- Closes the gear end of a micro steering servo, mounts it to the chassis and guides its output.
- Datum: body centre, z = 0 at the mounting face, which is also the seam to a 22.8 x 12.2 mm case with a 0.3 mm high lip inside.
- Chassis: two 2 mm screws, 27.8 mm apart; overall length up to 36 mm.
- Output, x = -5.3: 9.5 mm wheel, z = 4.6 to 8.8; shoulder 5.6 mm to z = 9.6; shaft 4.8 mm. A 40° lug, z = 8.8 to 9.5, points to -x at centre and must stop 95° each way.
- Gear on a fixed 1.0 mm pin, x = 0.7: 9.25 mm wheel, z = 2.15 to 4.15; 3.75 mm pinion up to z = 8.9. Pin ends at z = 9.9 and needs support.
- A 10 mm wheel at x = -5.3, z = 0.5 to 1.7.
- Four 1.0 mm tapping screws at (±10, ±4.7), tips at z = 4.9.
- The horn turns above z = 11.
- Stall: 124 N mm, up to 45 N on the shaft. Grit; 200,000 a year.

One ABS moulding combines ears, bearing and stops, so the bearing's load goes straight to the chassis. It parts at the ears' undersides, and one core forms everything inside.

Only the output wheel and the long pinion need the full height. They get an 11.7 mm turret and a 6 mm lobe, and the rest of the roof stays at 6.6 mm. The turret's 1 mm roof is the shaft's plain bearing, bored 4.9 mm. Less its lead-in, it sees 45 / (4.8 x 0.8), about 12 MPa at stall.

The pin's upper end stands in a blind socket of 1.02 mm. Without it, the pin would be a cantilever. Two 20° blocks under the turret's roof meet the lug.

The widest wheel needs a 10.4 mm room, so the side walls beside it thin to 0.9 mm. Screw holes are clear for the first 2.2 mm, then narrow to 0.8 mm, which leaves 2.4 mm of thread in the plastic.

CAD program (CadQuery, mm):

```python
"""Top cover."""

import cadquery as cq
from math import cos, radians, sin, sqrt, tan

LENGTH, WIDTH, TOP_CORNER_R = 22.8, 12.2, 0.4
TOP_H = 6.6
EDGE_R = 0.3
BLEND_R = 0.15
DRAFT = 0.5
WALL = 1.0
ROOF = 1.2
TURRET_ROOF = 1.0
INNER_R = 0.2
LEAD_IN = 0.3
SHORT_LEAD = 0.2
CLEAR = 0.2
DECK_TOP = -1.0
PANEL_X0, PANEL_X1, PANEL_W, PANEL_H = 4.1, 10.6, 10.4, 0.15
EAR_SPAN, EAR_T, EAR_PITCH, EAR_HOLE, EAR_SLOT = 32.4, 2.0, 27.8, 2.1, 1.1
TURRET_D, LOBE_D, TURRET_H, TURRET_EDGE_R = 11.7, 6.0, 4.1, 0.6
TURRET_ROOM_D, LOBE_ROOM_D, LOBE_CEILING = 9.8, 4.1, 9.0
TURRET_TOP = TOP_H + TURRET_H
CEILING, TURRET_CEILING = TOP_H - ROOF, TURRET_TOP - TURRET_ROOF
OUTPUT_X, IDLER_CENTRES = -5.3, 6.0
IDLER_X = OUTPUT_X + IDLER_CENTRES
TRAVEL = 95
SCREW_X, SCREW_Y, POST_R, POST_BLEND = 10.0, 4.7, 1.4, 0.3
SCREW_CLEAR, SCREW_PILOT, SCREW_ENTRY, SCREW_HOLE_H = 1.1, 0.8, 2.2, 5.5
SCREWS = [(sx * SCREW_X, sy * SCREW_Y) for sx in (-1, 1) for sy in (-1, 1)]
FACE_1, FACE_2, WHEEL_2_D = 0.8, 1.2, 10.0
TOP_PLAY = 0.1
DECK_GAP, WHEEL_GAP = 0.25, 0.45  # the pinions space the wheels; end play and tilt leave 0.1 of that gap
GEAR_1_Z = DECK_TOP + DECK_GAP
GEAR_2_Z = GEAR_1_Z + FACE_1 + WHEEL_GAP
GEAR_3_Z = GEAR_2_Z + FACE_2 + WHEEL_GAP
PIN_D, PIN_L, PIN_Z, SOCKET_PLAY = 1.0, 13, -3.1, 0.02  # hardened idler pin
PIN_BOSS_D = 2.3
SHAFT_D = 4.8
JOURNAL_PLAY, SHOULDER_D = 0.1, 5.6
LUG_ANGLE = 40
STOP_ANGLE = 20


def level(z, x=0):
    return cq.Workplane("XY", origin=(x, 0, z))


def block(length, height):
    """A drafted block with round corners and a round top edge."""
    outline = cq.Sketch().rect(length, WIDTH).vertices().fillet(TOP_CORNER_R)
    return level(0).placeSketch(outline).extrude(height, taper=DRAFT).faces(">Z").edges().fillet(EDGE_R)


def room_outline(inset=0.0):
    """The room inside the walls, with a screw post in each corner."""
    x, y = SCREW_X - POST_R - inset, SCREW_Y - POST_R - inset
    far_x, far_y = LENGTH / 2 - WALL - inset, WIDTH / 2 - WALL - inset
    points = [
        (far_x, -y), (far_x, y), (x, y), (x, far_y), (-x, far_y), (-x, y),
        (-far_x, y), (-far_x, -y), (-x, -y), (-x, -far_y), (x, -far_y), (x, -y),
    ]
    on_post = cq.selectors.BoxSelector((-SCREW_X, -SCREW_Y, -1), (SCREW_X, SCREW_Y, 1))
    return (
        cq.Sketch()
        .polygon(points + points[:1])
        .vertices(on_post)
        .fillet(POST_R - CLEAR + inset)
        .reset()
        .vertices("<X or >X or <Y or >Y")
        .fillet(POST_BLEND - inset)
        .reset()
    )


def sector(inner, outer, start, end):
    """A sector about the output's axis, at the lobe's ceiling."""
    def at(radius, angle):
        return radius * cos(radians(angle)), radius * sin(radians(angle))

    middle = (start + end) / 2
    return (
        level(LOBE_CEILING, OUTPUT_X)
        .moveTo(*at(inner, start))
        .lineTo(*at(outer, start))
        .threePointArc(at(outer, middle), at(outer, end))
        .lineTo(*at(inner, end))
        .threePointArc(at(inner, middle), at(inner, start))
        .close()
    )


def turret_outline(grow=0.0):
    """The turret and the lobe over the idler pin, with a blend where they meet."""
    turret_r, lobe_r = TURRET_D / 2 + grow, LOBE_D / 2 + grow
    reach = (IDLER_CENTRES**2 + turret_r**2 - lobe_r**2) / (2 * IDLER_CENTRES)
    x, y = OUTPUT_X + reach, sqrt(turret_r**2 - reach**2)
    wire = (
        cq.Workplane("XY")
        .moveTo(x, -y)
        .threePointArc((IDLER_X + lobe_r, 0), (x, y))
        .threePointArc((OUTPUT_X - turret_r, 0), (x, -y))
        .close()
        .val()
    )
    return cq.Sketch().face(wire).vertices().fillet(EDGE_R - grow).reset()


cover = block(LENGTH, TOP_H)
cover = cover.union(block(EAR_SPAN, EAR_T))  # ears

# blends at their roots
root = LENGTH / 2 - (EAR_T + EDGE_R) * tan(radians(DRAFT)) + EDGE_R
blend_top = EAR_T + EDGE_R
diagonal = EDGE_R * sqrt(0.5)
blends = (
    cq.Workplane("XZ")
    .moveTo(-root, EAR_T)
    .lineTo(root, EAR_T)
    .threePointArc((root - diagonal, blend_top - diagonal), (root - EDGE_R, blend_top))
    .lineTo(EDGE_R - root, blend_top)
    .threePointArc((diagonal - root, blend_top - diagonal), (-root, EAR_T))
    .close()
    .extrude(WIDTH / 2 - TOP_CORNER_R, both=True)
)
cover = cover.union(blends)
cover = cover.cut(level(0).rarray(EAR_PITCH, 1, 2, 1).circle(EAR_HOLE / 2).extrude(EAR_T))
cover = cover.cut(level(0).rarray(EAR_SPAN, 1, 2, 1).rect(EAR_SPAN - EAR_PITCH, EAR_SLOT).extrude(EAR_T))

# turret, with a round edge, and a blend at its foot
turret = (
    level(TOP_H)
    .placeSketch(
        turret_outline(),
        turret_outline(-TURRET_H * tan(radians(DRAFT))).moved(cq.Location((0, 0, TURRET_H))),
    )
    .loft(ruled=True)
    .faces(">Z")
    .edges()
    .fillet(TURRET_EDGE_R)
)
turret = turret.union(level(TOP_H - EDGE_R).placeSketch(turret_outline(1.1 * BLEND_R)).extrude(EDGE_R))
foot = turret.faces("|Z").faces("<Z[1]").val().innerWires()[0]
turret = turret.newObject(foot.Edges()).fillet(BLEND_R)
cover = cover.union(turret)

cover = cover.cut(
    level(TOP_H - PANEL_H, (PANEL_X0 + PANEL_X1) / 2).rect(PANEL_X1 - PANEL_X0, PANEL_W).extrude(PANEL_H)
)

# Rooms for the gears
room = (
    level(0)
    .placeSketch(
        room_outline(),
        room_outline(CEILING * tan(radians(DRAFT))).moved(cq.Location((0, 0, CEILING))),
    )
    .loft(ruled=True)
    .faces(">Z")
    .edges()
    .fillet(INNER_R)
)
cover = cover.cut(room)
cover = cover.cut(level(0, OUTPUT_X).circle(WHEEL_2_D / 2 + CLEAR).extrude(GEAR_3_Z))
narrowing = (TURRET_CEILING - CEILING + INNER_R) * tan(radians(DRAFT))
for x, diameter, top in ((OUTPUT_X, TURRET_ROOM_D, TURRET_CEILING), (IDLER_X, LOBE_ROOM_D, LOBE_CEILING)):
    cover = cover.cut(
        cq.Solid.makeCone(
            diameter / 2 + narrowing, diameter / 2, top - CEILING + INNER_R, cq.Vector(x, 0, CEILING - INNER_R)
        )
    )

# The two end stops and the boss of the pin's socket
stop = 180 - TRAVEL - LUG_ANGLE / 2
stop_h = TURRET_CEILING - LOBE_CEILING
for start in (stop - STOP_ANGLE, -stop):
    cover = cover.union(
        sector(SHOULDER_D / 2 + CLEAR, TURRET_ROOM_D / 2 + CLEAR, start, start + STOP_ANGLE).extrude(stop_h)
    )
cover = cover.union(level(LOBE_CEILING, IDLER_X).circle(PIN_BOSS_D / 2 + CLEAR).extrude(stop_h))
cover = cover.cut(
    level(LOBE_CEILING, IDLER_X)
    .circle((PIN_D + SOCKET_PLAY) / 2)
    .extrude(PIN_Z + PIN_L + TOP_PLAY - LOBE_CEILING)
)
cover = cover.cut(
    cq.Solid.makeCone(PIN_D / 2 + SHORT_LEAD, PIN_D / 2, SHORT_LEAD, cq.Vector(IDLER_X, 0, LOBE_CEILING))
)

# the output's plain bearing
cover = cover.cut(level(TURRET_CEILING, OUTPUT_X).circle((SHAFT_D + JOURNAL_PLAY) / 2).extrude(TURRET_ROOF))
cover = cover.cut(
    cq.Solid.makeCone(SHAFT_D / 2 + SHORT_LEAD, SHAFT_D / 2, SHORT_LEAD, cq.Vector(OUTPUT_X, 0, TURRET_CEILING))
)

cover = cover.cut(level(0).pushPoints(SCREWS).circle(SCREW_PILOT / 2).extrude(SCREW_HOLE_H))
cover = cover.cut(level(0).pushPoints(SCREWS).circle(SCREW_CLEAR / 2).extrude(SCREW_ENTRY))
for x, y in SCREWS:
    cover = cover.cut(
        cq.Solid.makeCone(SCREW_CLEAR / 2, SCREW_PILOT / 2, LEAD_IN, cq.Vector(x, y, SCREW_ENTRY))
    )

result = cover
```
